A diesel tank hangs behind a heater's cabinet, between two upright handle tubes. This bracket carries its left end. Datum: the back panel's rear face, the cabinet's centre plane and the deck; sizes read left / back / up, in mm.

- Handle tube: inner face 203.1 left; M6 bolt at 110 back, 410 up.
- Back panel: two M6 bolts 184.1 left, 402 and 360 up.
- The tank's ear stands on the bracket at 424 up, from 50 to 222 back, and out to 200 left. The mirrored right-hand part must clear tank ports 112 from the centre.
- A 28 mm strap, centred 160 left, holds the ear down. It takes an M6 bolt from above at 34 back, and another through an upright face level with the ear's rear, 407 up.
- Load: half of a 180 N tank, centred 162 back, times three for bumps.

Outdoors, with spilt diesel. 1,500 a year.

The tank needs a shelf, and the shelf needs two faces at right angles to bolt to. I fold all of it from one 2 mm DC01 blank, laser cut and powder coated.

The web lies against the handle tube, with a 65 mm shelf turned in at its top and a 32 mm flange turned in against the back panel. The shelf stops 138 from the centre, so its mirror image clears the ports. At the rear a 44 mm wide lip is folded down 28 mm, flush with the ear, so the strap runs straight down onto it. The shelf is cut away round the lip to let it fold.

The bumped load of 270 N acts 52 mm behind the handle bolt: 14 N·m, under 10 MPa in the 80 mm deep web. Behind the bolt little depth is needed, so the web tapers to 28 mm at its end.

CAD program (FreeCAD, mm):

```python
"""Left bracket.

x runs right from the cabinet's centre plane, so this part lies at negative x; z runs up from the deck.
y runs back from the cabinet's front face: the back panel's rear face is at y = DEPTH.
"""

import math

import FreeCAD as App
import Part
from FreeCAD import Vector

TUBE = 25.4
WIDTH = 457
DEPTH = 673
RAIL_X = (WIDTH - TUBE) / 2
HANDLE_Y = 783
M6_CLEAR = 6.6
SHELF, SHELF_END, SHELF_W, BRACKET_H, BRACKET_KNEE, BRACKET_LIP, BRACKET_T = 424, 906, 65, 80, 801, 28, 2
BRACKET_X = RAIL_X - TUBE / 2
BRACKET_BOLTS, HANDLE_BOLT_Z = [(BRACKET_X - 19, SHELF - z) for z in (22, 64)], 410
EAR_Y = 809
EAR_D = 172
STRAP_X = 160
STRAP_BOLT_Y, STRAP_BOLT_Z, LIP_Y, LIP_W = EAR_Y - EAR_D / 2 - 16, SHELF - 17, EAR_Y + EAR_D / 2, 44

X, Y, Z = Vector(1, 0, 0), Vector(0, 1, 0), Vector(0, 0, 1)


def folded(corners, sweep, t):
    """Sheet bent square along a line of three outside corners, extruded by the sweep vector; its thickness lies inside the bend."""
    a, b, c = [Vector(*p) for p in corners]
    first, second = b - a, c - b
    u, v = Vector(first).normalize(), Vector(second).normalize()

    def at(i, j):
        return b + u * i + v * j

    def bend_middle(r):
        return at(-2 * t + r * math.sqrt(0.5), 2 * t - r * math.sqrt(0.5))

    edges = [
        Part.LineSegment(at(-first.Length, 0), at(-2 * t, 0)),
        Part.Arc(at(-2 * t, 0), bend_middle(2 * t), at(0, 2 * t)),
        Part.LineSegment(at(0, 2 * t), at(0, second.Length)),
        Part.LineSegment(at(0, second.Length), at(-t, second.Length)),
        Part.LineSegment(at(-t, second.Length), at(-t, 2 * t)),
        Part.Arc(at(-t, 2 * t), bend_middle(t), at(-2 * t, t)),
        Part.LineSegment(at(-2 * t, t), at(-first.Length, t)),
        Part.LineSegment(at(-first.Length, t), at(-first.Length, 0)),
    ]
    return Part.Face(Part.Wire([e.toShape() for e in edges])).extrude(sweep)


def bore(centre, axis, d, length):
    """Cutter for a through hole along the axis, centred on the given point."""
    return Part.makeCylinder(d / 2, length, centre - axis * (length / 2), axis)


def make_right_bracket():
    t, x, low = BRACKET_T, BRACKET_X, SHELF - BRACKET_H
    front = DEPTH + 2 * t
    bracket = folded(
        [(x, front, low), (x, front, SHELF), (x - SHELF_W, front, SHELF)], Y * (SHELF_END - front), t
    )
    bracket = bracket.fuse(
        folded([(x - 32, DEPTH, low), (x, DEPTH, low), (x, DEPTH + 20, low)], Z * (SHELF - 3 * t - low), t)
    )
    relief = Part.makeBox(
        2 * (LIP_W + t), SHELF_W, 4 * t, Vector(x - SHELF_W - LIP_W - t, LIP_Y - 3 * t, SHELF - 2 * t)
    )
    bracket = bracket.cut(relief)
    side = x - SHELF_W
    bracket = bracket.fuse(
        folded([(side, LIP_Y, SHELF - BRACKET_LIP), (side, LIP_Y, SHELF), (side, LIP_Y - 20, SHELF)], X * LIP_W, t)
    )
    knee = Part.Face(
        Part.makePolygon(
            [
                Vector(x - t, BRACKET_KNEE, low),
                Vector(x - t, SHELF_END, low),
                Vector(x - t, SHELF_END, SHELF - BRACKET_LIP),
                Vector(x - t, BRACKET_KNEE, low),
            ]
        )
    ).extrude(X * (2 * t))
    holes = [bore(Vector(x, HANDLE_Y, HANDLE_BOLT_Z), X, M6_CLEAR, 3 * t)]
    holes += [bore(Vector(bx, DEPTH, bz), Y, M6_CLEAR, 3 * t) for bx, bz in BRACKET_BOLTS]
    holes.append(bore(Vector(STRAP_X, STRAP_BOLT_Y, SHELF), Z, M6_CLEAR, 3 * t))
    holes.append(bore(Vector(STRAP_X, LIP_Y, STRAP_BOLT_Z), Y, M6_CLEAR, 3 * t))
    return bracket.cut([knee] + holes).removeSplitter()


result = make_right_bracket().mirror(Vector(0, 0, 0), X)
Part.show(result)
```
